We need the upright that takes the tractor's top link on a 380 kg mounted implement. Two of them stand 52 mm apart, so 80 a year.

Take the implement's main pivot as datum, y toward the tractor and z up. They stand on a flat steel face at y 60, which is available from z -165 to 50. Both ISO 730 categories must fit. The lower hitch points are at z -262; the top pin is 19 mm at 460 mm above them and 25.4 mm at 610 mm above them, both at y 116.

A mast swings sideways in front of the plates. Its rear face is at y 50 from z 345 upward, so stay behind y 65 there. Expect about 8 kN in the top link at the lower hole and 6 kN at the upper one, bouncing included, shared by the two plates. People reach in here to hitch up.

The upper hole governs. It takes 3 kN per plate, 258 mm above the narrow part of the stem at z 90. The stem there is about 95 mm wide, so a 10 mm plate sees 0.77 kNm / 15 cm³ = 51 MPa. That suits S355 plate and leaves room for harder knocks.

I laser-cut the outline. The foot is 199 mm long on the weld face, from z -157 to 42, which leaves 8 mm at each end for the weld to turn the corner. From there the plate leans back and rises to a round head of 38 mm radius about the upper pin. Its front edge stays at y 78, 28 mm behind the mast's rear face.

The two holes lie one above the other at z 198 and 348, with 0.4 mm of play on the pins, so either category's top pin fits without an adapter. The long edges are broken by 0.3 mm because hands go there.

The part in CadQuery (millimetres):

```python
"""Tower plate, drawn flat from the main pivot: x here is the brief's y, y is its z, and the thickness runs along z."""

import math
import cadquery as cq

PLATE = 10
EDGE_BREAK = 0.3  # on the cut edges that hands meet; the plate is too long to tumble, and is brushed
BEAM = 100
HITCH_Z = -262
CAT1_TOP = 19
CAT2_TOP = 25.4
HITCH_PLAY = 0.4
CAT1_TOWER = 460
CAT2_TOWER = 610
TOWER_Y = 116
CHEEK_LOW = -165
CHEEK_HUMP = 50


def polar(at, length, angle):
    return at[0] + length * math.cos(math.radians(angle)), at[1] + length * math.sin(math.radians(angle))


EYE = "eye"


def outline(*nodes):
    """A closed wire, anticlockwise from a sharp corner through corners (x, y), rounded corners (x, y, r) and round ends (x, y, r, EYE)."""
    runs = []
    for a, b in zip(nodes, nodes[1:] + nodes[:1]):
        ra, rb = (n[2] if len(n) == 4 else 0 for n in (a, b))
        heading = math.degrees(math.atan2(b[1] - a[1], b[0] - a[0]) + math.asin((ra - rb) / math.dist(a[:2], b[:2])))
        runs.append([polar(a, ra, heading - 90), polar(b, rb, heading - 90), heading])
    for k, node in enumerate(nodes):
        if len(node) == 3:
            back = node[2] * abs(math.tan(math.radians(runs[k][2] - runs[k - 1][2]) / 2))
            runs[k - 1][1], runs[k][0] = polar(node, -back, runs[k - 1][2]), polar(node, back, runs[k][2])
    face = cq.Workplane("XY").moveTo(*runs[0][0])
    for node, (start, end, _) in zip(nodes, runs):
        if len(node) > 2:
            face = face.tangentArcPoint(start, relative=False)
        face = face.lineTo(*end)
    return face.close()


back = BEAM / 2 + PLATE
plate = (
    outline(
        (back, CHEEK_LOW + 8),
        (back + 50, CHEEK_LOW + 8, 20),
        (175, 60, 100),
        (TOWER_Y, HITCH_Z + CAT2_TOWER, 38, EYE),
        (TOWER_Y - 38, 90, 40),
        (back, CHEEK_HUMP - 8),
    )
    .extrude(PLATE)
    .faces("|Z")
    .edges()
    .chamfer(EDGE_BREAK)
)
for height, d in ((CAT1_TOWER, CAT1_TOP), (CAT2_TOWER, CAT2_TOP)):
    plate = plate.faces(">Z").workplane(origin=(TOWER_Y, HITCH_Z + height, 0)).hole(d + HITCH_PLAY)

result = plate
```
